- Moves 48 pistons together in a pipetting head: 8.5 mm up from zero to draw, 8 mm down to strip the tips.
- Datum: centre of the piston field, on top of the fixed gland; heights are at zero.
- Pistons: 1.3 mm, 4 × 12 at 4.5 mm, each in its own fixed nozzle. Heads 2.4 × 0.8 mm, undersides 20.6 mm up.
- A lid closes over the heads 21.5 mm up; M3 screws 12.5 mm fore and aft, 14 mm to each side.
- Guide bushes: 9.03 mm, 22 mm behind, 31 mm to each side; their flanges end 13.5 mm up.
- Drive nut, 18 mm behind: barrel 8 × 7.5 mm, its flange on the plate's top, M3 screws 7 mm to each side.
- Stripper rods end 13 mm up, 35 mm to each side, and take 150 N together.
- Walls: 36 mm behind, 39 mm to each side, 19 mm in front.
- 200 a year.

All 48 pistons must line up with nozzles that are already fixed, so the plate is milled from 6061-T6 with its bores cut in one set-up, and left bare.

- **Piston holes:** 1.5 mm for 1.3 mm pistons. The heads lie in a pocket 0.9 mm deep, 0.1 mm more than their height, so each piston can shift sideways and follow its own nozzle.
- **Thickness:** 8 mm fills the height between bush flanges and lid, and hides the nut's 7.5 mm barrel.
- **Outline:** 50 × 75 mm. It reaches 2.5 mm past the stripper rods' centres and leaves 2 mm to the wall behind and 1.5 mm at each side.
- **Strength:** stripping bends it about the nut with 75 N × 35 mm = 2,625 N mm. With the nut's hole, a row of piston holes and the pocket taken off, that is at most 2,625 / (35.8 × 7.1² / 6) = 8.7 MPa.
- **Bush holes:** reamed to 9.00 mm, for a press fit of 0.03 mm.

CAD program (FreeCAD, mm):

```python
"""Piston plate. Heights start at the nozzles' lower ends, 28 mm below the top of the gland."""

import FreeCAD as App
import Part
from FreeCAD import Vector


def grid(xs, ys, zs):
    return [(x, y, z) for x in xs for y in ys for z in zs]


def both(size, middle=0):
    return middle - size, middle + size


WELL_PITCH = 4.5
NOZZLES = grid([WELL_PITCH * (k - 1.5) for k in range(4)], [WELL_PITCH * (k - 5.5) for k in range(12)], [0])
NOZZLE_BORE = 1.5
HEAD_FACE = -36
HEAD_HALF = 39
PUMP_FRONT = 16
CAP_SCREWS = grid(both(12.5), both(14), [0])
RAM_LOW = 41.5
RAM_TOP = 49.5
RAM_POCKET = 0.9
BUSH_D = 9
GUIDES = grid([-22], both(31), [0])
DRIVE_X = -18
PUMP_NUT_PITCH = 14
PUMP_NUT_TAPS = grid([DRIVE_X], both(PUMP_NUT_PITCH / 2), [RAM_TOP])


def at_height(points, z):
    return [(x, y, z) for x, y, _ in points]


def block(xs, ys, zs):
    return Part.makeBox(xs[1] - xs[0], ys[1] - ys[0], zs[1] - zs[0], Vector(xs[0], ys[0], zs[0]))


def holes(points, d, depth):
    """Holes sunk from points on a face that looks up."""
    return [Part.makeCylinder(d / 2, depth, Vector(*p), Vector(0, 0, -1)) for p in points]


def make_plate(width, height, t, r=3):
    plate = block(both(width / 2), both(height / 2), (0, t))
    corners = [e for e in plate.Edges if e.BoundBox.ZLength > t / 2]
    return plate.makeFillet(r, corners)


ram = block((HEAD_FACE + 2, PUMP_FRONT), both(HEAD_HALF - 1.5), (RAM_LOW, RAM_TOP))

# the pistons' heads float here
pocket = make_plate(19, 55, RAM_POCKET, 3.2)
pocket.translate(Vector(0, 0, RAM_TOP - RAM_POCKET))
ram = ram.cut(pocket)

for points, d in ((NOZZLES, NOZZLE_BORE), (GUIDES, BUSH_D), ([(DRIVE_X, 0, 0)], 8.2), (PUMP_NUT_TAPS, 3), (CAP_SCREWS, 3)):
    ram = ram.cut(holes(at_height(points, RAM_TOP), d, RAM_TOP - RAM_LOW))

result = ram
Part.show(result)
```
